Please design the rod that links a gripper's piston to the cross pin that swings its jaws. Datum is the rod's lower end, which stands on the piston's crown.

An M3 shoulder screw with 7 mm of thread enters this end and pulls with up to 400 N. From the datum to 31.5 mm the rod slides through a bronze bush of 5 mm bore, a 5 mm lip seal and a 5.2 mm hole. The cross pin, 4.98 mm in diameter, lies at 35.4 mm. It has a flat 2.1 mm from its axis, facing away from the piston, by which it must be locked and kept from turning. Slotted jaw plates run on both sides of the rod, 6.2 mm apart, along the cross pin.

Nothing may reach beyond 41 mm. The stroke is 24 mm, and at its lower end the piston can run on by 0.8 mm against a damper, which the 31.5 mm include. The rod works in greased, filtered air; 800 a year.

Shank and head are one piece of 303 stainless, so there is no joint to work loose under reversing loads. It is turned, then the head's flats and cross hole are milled and the shank is ground to 4.96 mm for the seal and bush.

The M3 thread is 8 mm deep. Around it 12.3 mm² of steel remains, so 400 N gives 33 MPa. The lower end has a long, shallow lead to spare the seal's lip during assembly.

The head starts at 31.7 mm, just beyond the length that the wall needs. It is 9 mm in diameter, with flats 6 mm apart that leave 0.1 mm to each jaw plate. The cross pin sits in a 5 mm hole. Above it the head rises 5.3 mm, enough for an M2.5 × 3 set screw that comes down the rod's axis onto the pin's flat. This locks the pin and sets its angle at once.

The part in FreeCAD (millimetres):

```python
"""Piston rod."""

import FreeCAD as App
import Part
from FreeCAD import Vector
from math import radians, tan

PITCH = {2.5: 0.45, 3: 0.5, 4: 0.7}
TAP_DRILL = {2.5: 2.05, 3: 2.5, 4: 3.3}
TAP_RUNOUT = 1.6  # pitches of drilled hole below a blind thread
DRILL_POINT = 140
HOLE_LEAD = 0.2
PIVOT_Z = 72.5
BORE_TOP = 49.6
ROD_SIZE = 5
BUSH_FLANGE_T = 0.8
LOCK_M = 2.5
DRIVE_HOLE = 5
STROKE, PIN_BELOW = 24, 12.3  # 93 degrees a jaw; closed, the drive pin stands PIN_BELOW short of the pivots
ROD_D, ROD_LEAD, ROD_M, ROD_THREAD, ROD_SINK = ROD_SIZE - 0.04, (0.15, 0.55), 3, 8, 0.1
HEAD_D, HEAD_FLATS, HEAD_BELOW, HEAD_ABOVE, HEAD_R, HEAD_CHAMFER = 9, 6, 3.7, 5.3, 1.2, 0.5
DISH_Z = 4.8
CAP_FLANGE_T = 1.2
CAP_GAP = 0.8
PISTON_CLOSED_Z = DISH_Z + CAP_FLANGE_T + CAP_GAP  # the cap lands on the cover, and the piston can run on by CAP_GAP against the damper
PISTON_H = BORE_TOP - BUSH_FLANGE_T - STROKE - PISTON_CLOSED_Z
ROD_PIN_Z = PIVOT_Z - PIN_BELOW - PISTON_CLOSED_Z - PISTON_H


def turned(*points):
    """A solid of revolution about Z through (radius, z) points."""
    profile = Part.makePolygon([Vector(x, 0, z) for x, z in points + points[:1]])
    return Part.Face(profile).revolve(Vector(0, 0, 0), Vector(0, 0, 1), 360)


def drilling(*steps, lead=HOLE_LEAD, point=DRILL_POINT):
    """The room of a stepped hole down -Z: (diameter, depth) from the mouth, with a lead-in and the drill's point."""
    r = steps[0][0] / 2
    points = [(0, 0), (r + lead, 0), (r, -lead)] if lead else [(0, 0), (r, 0)]
    for (d, depth), (next_d, _) in zip(steps, steps[1:]):
        points += [(d / 2, -depth), (next_d / 2, -depth)]
    d, depth = steps[-1]
    return turned(*points, (d / 2, -depth), (0, -depth - d / 2 / tan(radians(point / 2))))


def drill_depth(size, thread):
    return thread + TAP_RUNOUT * PITCH[size]


def tapped(size, thread):
    """The steps of a blind tapped hole."""
    return (size, thread), (TAP_DRILL[size], drill_depth(size, thread))


r, head, neck, top = ROD_D / 2, HEAD_D / 2, ROD_PIN_Z - HEAD_BELOW, ROD_PIN_Z + HEAD_ABOVE
rod = turned((0, 0), (r - ROD_LEAD[0], 0), (r, ROD_LEAD[1]), (r, neck), (head - HEAD_CHAMFER, neck), (head, neck + HEAD_CHAMFER), (head, top), (0, top))
rim = [e for e in rod.Edges if isinstance(e.Curve, Part.Circle) and abs(e.CenterOfMass.z - top) < 1e-4]
rod = rod.makeFillet(HEAD_R, rim)

# flats of the head
for y in (-HEAD_FLATS / 2 - HEAD_D, HEAD_FLATS / 2):
    rod = rod.cut(Part.makeBox(HEAD_D, HEAD_D, top, Vector(-head, y, neck)))

# drive pin hole, through the flats with a lead-in at each end
pin_r, half = DRIVE_HOLE / 2, HEAD_FLATS / 2
drive = turned((0, -half), (pin_r + HOLE_LEAD, -half), (pin_r, HOLE_LEAD - half), (pin_r, half - HOLE_LEAD), (pin_r + HOLE_LEAD, half), (0, half))
drive.Placement = App.Placement(Vector(0, 0, ROD_PIN_Z), App.Rotation(Vector(1, 0, 0), 90))
rod = rod.cut(drive)

# lock screw hole, from the top into the drive pin hole
rod = rod.cut(drilling((LOCK_M, HEAD_ABOVE), point=180).translated(Vector(0, 0, top)))

# tapped hole in the lower end
thread = drilling(*tapped(ROD_M, ROD_THREAD), lead=ROD_SINK)
rod = rod.cut(thread.rotated(Vector(0, 0, 0), Vector(1, 0, 0), 180))

result = rod.removeSplitter()
Part.show(result)
```
